A plastic link chain brings hoses to a shuttle that moves 300 mm. Its lower run lies on the machine's table and needs something to lie in, so that it cannot wander sideways or wear the table. We build 20 of these a year.

Measure from the line of the two screws at the chain's fixed end. They are M4, 24 mm apart, go into the table, and pass through the end link's floor. The chain is 52 mm wide and 22 mm high. With the shuttle fully out, it lies flat as far as 423 mm, and its loop overhangs to 453 mm. A third M4 thread is in the table at 452 mm, on the centreline.

A hose hole in the table has its edge 34 mm behind the fixed end. On one side a post's foot stands 39.5 mm from the centreline. Operators wipe the table by hand.

The chain needs a floor and two low sides, and the table gives the stiffness. A channel folded from 1.5 mm 5052 sheet does it.

It is 58 mm wide outside and 55 inside, so a 52 mm chain has 1.5 mm of play each side, and 10.5 mm remain to the post's foot. The lips are 10 mm high and cover 8.5 mm of the chain: enough to guide it, and low enough to lift it out.

The tray runs from 10 mm behind the fixed end to 460 mm, 470 mm in all. It stays clear of the hose hole and reaches past the loop.

The two screws of the fixed end pass through the tray and hold it too. The third hole is at 452 mm, beyond the 423 mm where links touch the floor, so no link meets the screw head. The edges must be deburred, since hands and chain both touch them.

The model, in FreeCAD:

```python
"""Carrier tray. The two screws of the chain's fixed end lie at y = -75, and the tray runs from them toward +y; z = 0 is the table top."""

from math import sqrt
import FreeCAD as App
import Part
from FreeCAD import Vector

CLEAR = {3: 3.4, 4: 4.5, 5: 5.5, 6: 6.6, 8: 9}
FIRST_PIN_Y = -48
END_BOLTS = (12, 27)
TRAY_W, TRAY_T, TRAY_LIP, TRAY_Y = 58, 1.5, 10, (-85, 385)


def both(x, y):
    return [(-x, y), (x, y)]


CARRIER_BOLTS = both(END_BOLTS[0], FIRST_PIN_Y - END_BOLTS[1])
TRAY_BOLTS = [(0, TRAY_Y[1] - 8)]


def drill(shape, at, spots, d, depth):
    holes = [Part.makeCylinder(d / 2, depth + 1, Vector(x, y, at - depth - 0.5)) for x, y in spots]
    return shape.cut(holes)


def channel(width, height, t):
    """The section of a bent sheet: radius t at the inner corners, 2 t at the outer ones beside them."""
    w = width / 2
    c = w - 2 * t  # the bends are centred on x = -c and x = c, z = 2 t
    outer, inner = 2 * t * sqrt(0.5), t * sqrt(0.5)

    def line(a, b):
        return Part.LineSegment(Vector(a[0], 0, a[1]), Vector(b[0], 0, b[1])).toShape()

    def arc(a, b, d):
        return Part.Arc(*[Vector(x, 0, z) for x, z in (a, b, d)]).toShape()

    return Part.Face(Part.Wire([
        line((-c, 0), (c, 0)),
        arc((c, 0), (c + outer, 2 * t - outer), (w, 2 * t)),
        line((w, 2 * t), (w, height)),
        line((w, height), (w - t, height)),
        line((w - t, height), (w - t, 2 * t)),
        arc((w - t, 2 * t), (c + inner, 2 * t - inner), (c, t)),
        line((c, t), (-c, t)),
        arc((-c, t), (-c - inner, 2 * t - inner), (t - w, 2 * t)),
        line((t - w, 2 * t), (t - w, height)),
        line((t - w, height), (-w, height)),
        line((-w, height), (-w, 2 * t)),
        arc((-w, 2 * t), (-c - outer, 2 * t - outer), (-c, 0)),
    ]))


section = channel(TRAY_W, TRAY_LIP, TRAY_T).translated(Vector(0, TRAY_Y[0], 0))
piece = section.extrude(Vector(0, TRAY_Y[1] - TRAY_Y[0], 0))
piece = drill(piece, TRAY_T, CARRIER_BOLTS + TRAY_BOLTS, CLEAR[4], TRAY_T)

result = piece
Part.show(result)
```
